- Holds the camera sensor of a toy quadcopter and tilts by hand, from level to 30° down.
- Datum: tilt axis x through the origin, view along +z.
- Housing: fork walls 28.8 mm apart, bores 4.66 mm across out to x = ±19.4. Rubber rings, 3 mm inside and 1 mm thick, sit at x = ±17.6 for friction.
- Each fork wall has a stop sector out to x = ±16, reaching 6 mm behind the axis. It allows 30° to a lug 2.6 mm thick.
- The fork is closed 14.4 mm behind the axis.
- Sensor: board 19 × 10 × 0.8 mm with its rear at z = −0.5, 1.7 mm holes at x = ±7.2, lens 6.2 mm across up to z = 7.7.
- A separate cover closes the back from z = −2.5. Its two 1.4 mm tapping screws pass the board and reach z = 3.6.
- The ground is 32.5 mm below the axis.
- 100,000 a year.

A round barrel 28 mm across fills the fork with 0.4 mm a side and gives a thumb something to turn. It is ABS, like most small housings, with walls of about 1 mm. The mould parts through the trunnions, so they need no side cores.

The trunnions are 4.4 mm across. A 3.1 mm groove near each end takes the rubber ring, and a 3.7 mm lip beyond it keeps the ring on during assembly. The ring is thicker than the gap to the bore, so it is squeezed and holds the set angle. A lug 5.5 mm long behind each trunnion meets the sector's ends, so the lead cannot be twisted.

Two bosses at ±7.2 mm reach back to the sensor board's front. The cover's screws clamp the board against them. The front is dished round a 6.4 mm hole, with its raised rim 9 mm ahead of the axis, so the lens lies behind the rim and is spared scratches.

The model, in CadQuery:

```python
"""Camera head."""

from math import radians, tan
import cadquery as cq

WALL = 0.9
PILOT_D = 1.1
BOSS_D = 3.1
HEAD_R = 14
HEAD_FRONT = 9
HEAD_SKIRT = 2.5
LENS_D = 6.2
HEAD_FACE = ((10.5, 9), (10.2, 8.3), (7.8, 8), (7.5, 8.6), (6.2, 8.6), (5.9, 7.8), (LENS_D / 2 + 0.1, 7.4))
NOTCH_W = 28.8
JOURNAL_D = 4.4
RING_SEAT_X = 17.6
STOP_L = 5.5
STOP_T = 2.6
SENSOR_Z, SENSOR_SIZE, HEAD_SCREW_X = -0.5, (19, 10, 0.8), 7.2


def both(x, y):
    return [(x, y), (-x, y)]


def stud(d, root, tip, draft=0.6):
    """A round boss or core pin along z, d across at its tip."""
    length = abs(tip - root)
    cone = cq.Solid.makeCone(
        d / 2 + length * tan(radians(draft)), d / 2, length,
        cq.Vector(0, 0, root), cq.Vector(0, 0, tip - root),
    )
    return cq.Workplane(obj=cone)


def rib(x, y, root, tip, draft=0.6):
    """A rib or block along z, x by y at its tip."""
    grow = abs(tip - root) * tan(radians(draft))
    return (
        cq.Workplane("XY", origin=(0, 0, tip))
        .rect(x, y)
        .workplane(offset=root - tip)
        .rect(x + 2 * grow, y + 2 * grow)
        .loft(ruled=True)
    )


def turned(*points):
    """A solid of revolution about z from its (r, z) outline."""
    return cq.Workplane("XZ").polyline(points).close().revolve(360, (0, 0, 0), (0, 1, 0))


def head_room():
    r = HEAD_R - WALL - 0.2
    room = turned(
        (0, -HEAD_SKIRT), (r, -HEAD_SKIRT), (r - 0.15, 6.6), (r - 1.2, HEAD_FRONT - 1.1),
        (10.9, HEAD_FRONT - 1.1), (10.6, 7.35), (6.4, 6.9), (LENS_D / 2 + 0.1, 6.45), (0, 6.45),
    )
    boss = stud(BOSS_D, HEAD_FRONT, SENSOR_Z + SENSOR_SIZE[2])
    for x, y in both(HEAD_SCREW_X, 0):
        room = room.cut(boss.translate((x, y, 0)))
    pilots = (
        cq.Workplane("XY", origin=(0, 0, SENSOR_Z))
        .pushPoints(both(HEAD_SCREW_X, 0))
        .circle(PILOT_D / 2)
        .extrude(6 - SENSOR_Z)
    )
    return room.union(pilots)


def make_camera_head():
    """Looks along +z and turns about x; the lug on each trunnion ends the tilt."""
    head = (
        cq.Workplane("XZ")
        .moveTo(HEAD_R - 0.2, HEAD_FRONT - 2)
        .radiusArc((HEAD_R - 2.2, HEAD_FRONT), -2.1)
        .polyline(
            [*HEAD_FACE, (HEAD_FACE[-1][0], -HEAD_SKIRT), (HEAD_R - 0.2, -HEAD_SKIRT), (HEAD_R, 0)],
            includeCurrent=True,
        )
        .close()
        .revolve(360, (0, 0, 0), (0, 1, 0))
    )
    trunnion = turned(
        (0, HEAD_R - 0.8), (JOURNAL_D / 2, HEAD_R - 0.8), (JOURNAL_D / 2, RING_SEAT_X - 0.6),
        (1.55, RING_SEAT_X - 0.6), (1.55, RING_SEAT_X + 0.6), (1.85, RING_SEAT_X + 0.6),
        (1.85, RING_SEAT_X + 1.2), (1.4, RING_SEAT_X + 1.6), (0, RING_SEAT_X + 1.6),
    )
    for side in (1, -1):
        head = (
            head.union(trunnion.rotate((0, 0, 0), (0, 1, 0), side * 90))
            .union(rib(1.6, STOP_T, 0, -STOP_L).translate((side * (NOTCH_W / 2 + 0.5), 0, 0)))
            .union(rib(1.4, STOP_T - 0.2, 0, -HEAD_SKIRT).translate((side * HEAD_R, 0, 0)))
        )
    return head.cut(head_room())


result = make_camera_head()
```
